Our bending magnets have potted copper coils lying in iron cores, and metal on potting would chafe. Please design the cushion for the coil's outer run.

Radii are from the bend's centre. The coil runs from 1498 to 1602 mm, the core's window from 1495 to 1605, with 11 mm radii in its corners. Between the coil's flat back and the window's roof there are 4 mm, but the potting varies by 0.5 either way. Each core covers close to 45 degrees of bend. When the halves are closed, the cushion must press the coil firmly against its spacers and still let the warm copper grow.

It goes in together with the coil and can't be reached afterwards. The magnet turns over in use; each cushion's share of the coil's weight is about 600 N. Twenty-four a year.

The gap can be anything from 3.5 to 4.5 mm, so the cushion has to be springy over a whole millimetre. Firm silicone sponge, 6 mm thick, is squeezed to 4 on average and keeps at least 1.5 mm of squeeze at the widest gap. Silicone also stands lasting warmth without setting hard.

It is a flat arc, cut by laser from sheet, so no tool is needed. It runs from 1505 to 1595 mm radius. Those 90 mm reach only 1 mm into the window's corner radii, which would pinch a wider strip, and leave the sponge some room to spread.

It covers 40 degrees, centred in the core's 45, so it ends inside the iron at both ends. Its area is about 97 000 mm², so the coil's 600 N come to only 0.006 N/mm². The squeeze, not the weight, decides how hard the coil is held.

CAD program (CadQuery, mm):

```python
"""Outer coil bed."""

from math import cos, radians, sin
import cadquery as cq

RHO = 1400
SECTOR = 45
POLE_HALF = 95
COIL_W = 104
COIL_PLAY = 3
BED_W, BED_T, BED_ANGLE = 90, 6, 40


def polar(r, angle):
    return r * cos(radians(angle)), r * sin(radians(angle))


side = 1

middle = RHO + side * (POLE_HALF + COIL_PLAY + COIL_W / 2)

r0, r1 = middle - BED_W / 2, middle + BED_W / 2
first = (SECTOR - BED_ANGLE) / 2
last = first + BED_ANGLE

result = (
    cq.Workplane("XY")
    .moveTo(*polar(r0, first))
    .lineTo(*polar(r1, first))
    .threePointArc(polar(r1, SECTOR / 2), polar(r1, last))
    .lineTo(*polar(r0, last))
    .threePointArc(polar(r0, SECTOR / 2), polar(r0, first))
    .close()
    .extrude(BED_T)
)
```
